Two of these drive a desktop robot arm, one on the upper arm and one on the elbow's crank, both turning on the same fixed 6 mm axle. That makes 400 a year.

- Datum: the axle, and the link's outer face at z = 0, z outward.
- The link has an octagonal pocket there, 16.8 mm across flats and 1.5 mm deep, and four M3 screw holes with nuts on an 11.5 mm radius, in line with every other flat of the pocket.
- A flanged bearing, 6 x 13 x 5 with a 15 x 1 flange, carries this end of the link. Its flange's outer face lies at z = 8.5.
- The turret's cheek stands at z = 9.5.
- GT2 belt, 6 mm wide, centred on z = 4, from a 20-tooth pulley 38.3 mm away; reduction 4.5 to 1.
- Torque: 1.06 N m at most, both ways.

With the flange's outer face at 8.5 mm and the flange 1 mm thick, the pulley can be 7.5 mm thick and let the flange stop on its outer face. The belt then runs from 1 to 7 mm, inside the teeth. The reduction gives 90 teeth.

The bearing sits in the pulley itself, right under the belt's pull. Its seat is reamed to 12.93 mm.

An octagonal key, 16.5 mm across and 1 mm high, centres the pulley in the link to within 0.15 mm. It carries no torque: with that play it would touch the pocket's flats only after 2.7° of turn, and the screws in their 3.4 mm holes stop the pulley after 2.0°. The four screws take it all, 1.06 / 0.0115 / 4 = 23 N each. Their heads are sunk 2 mm, which leaves 1 mm to the cheek. Four windows lie between the screws.

It is printed in PLA on its outer face, teeth upright, with supports in the counterbores.

CAD program (CadQuery, mm):

```python
"""Arm pulley."""

import math
import cadquery as cq

ARM_ANGLE = 60
SEAT_D = 12.93                # reamed press seat for the flanged bearing
M3_HOLE = 3.4
LEAD_IN = 0.4
FLANGE_T = 1
SHIM_T = 1
BELT_PITCH = 2
PITCH_LINE = 0.254            # above the pulleys' tips
BIG_TEETH = 90
CHEEK_IN = 22
ARM_HALF = 12.5
PULLEY_T = CHEEK_IN - SHIM_T - FLANGE_T - ARM_HALF
HUB_SCREW_R = 11.5
HUB_KEY = 16.5
HUB_KEY_H = 1
PULLEY_SCREW_SINK = 2


def polar(r, angle):
    return r * math.cos(math.radians(angle)), r * math.sin(math.radians(angle))


def octagon(flats):
    """Corners of an octagon with a flat toward +x."""
    return [polar(flats / math.cos(math.pi / 8), 22.5 + 45 * k) for k in range(8)]


def toothed_disc(teeth, thickness, phase=0):
    """A GT2 pulley without flanges."""
    tips = teeth * BELT_PITCH / math.tau - PITCH_LINE
    return (
        cq.Workplane("XY")
        .circle(tips)
        .extrude(thickness)
        .polarArray(tips - 0.17, phase, 360, teeth)
        .circle(0.6)
        .cutThruAll()
    )


def window(angle):
    """An opening between the hub and the rim, centred on the angle."""
    return (
        cq.Workplane("XY")
        .moveTo(*polar(14, angle - 18))
        .lineTo(*polar(23, angle - 18))
        .threePointArc(polar(23, angle), polar(23, angle + 18))
        .lineTo(*polar(14, angle + 18))
        .threePointArc(polar(14, angle), polar(14, angle - 18))
        .close()
        .extrude(PULLEY_T)
    )


pulley = toothed_disc(BIG_TEETH, PULLEY_T, (90 - ARM_ANGLE) % (360 / BIG_TEETH))
for k in range(4):
    pulley = pulley.cut(window(90 * k))

hub_key = (
    cq.Workplane("XY")
    .polyline(octagon(HUB_KEY / 2))
    .close()
    .extrude(-HUB_KEY_H)
    .faces("<Z")
    .edges()
    .chamfer(0.3)
)
pulley = pulley.union(hub_key)

# bearing seat, right through, with a lead-in at the outer face
pulley = (
    pulley.cut(cq.Workplane("XY", origin=(0, 0, -HUB_KEY_H)).circle(SEAT_D / 2).extrude(PULLEY_T + HUB_KEY_H))
    .faces(">Z")
    .edges(cq.selectors.NearestToPointSelector((0, 0, PULLEY_T)))
    .chamfer(LEAD_IN)
)

# hub screws
pulley = (
    pulley.faces(">Z")
    .workplane(origin=(0, 0, PULLEY_T))
    .polarArray(HUB_SCREW_R, 45, 360, 4)
    .cboreHole(M3_HOLE, 6, PULLEY_SCREW_SINK)
)

result = pulley
```
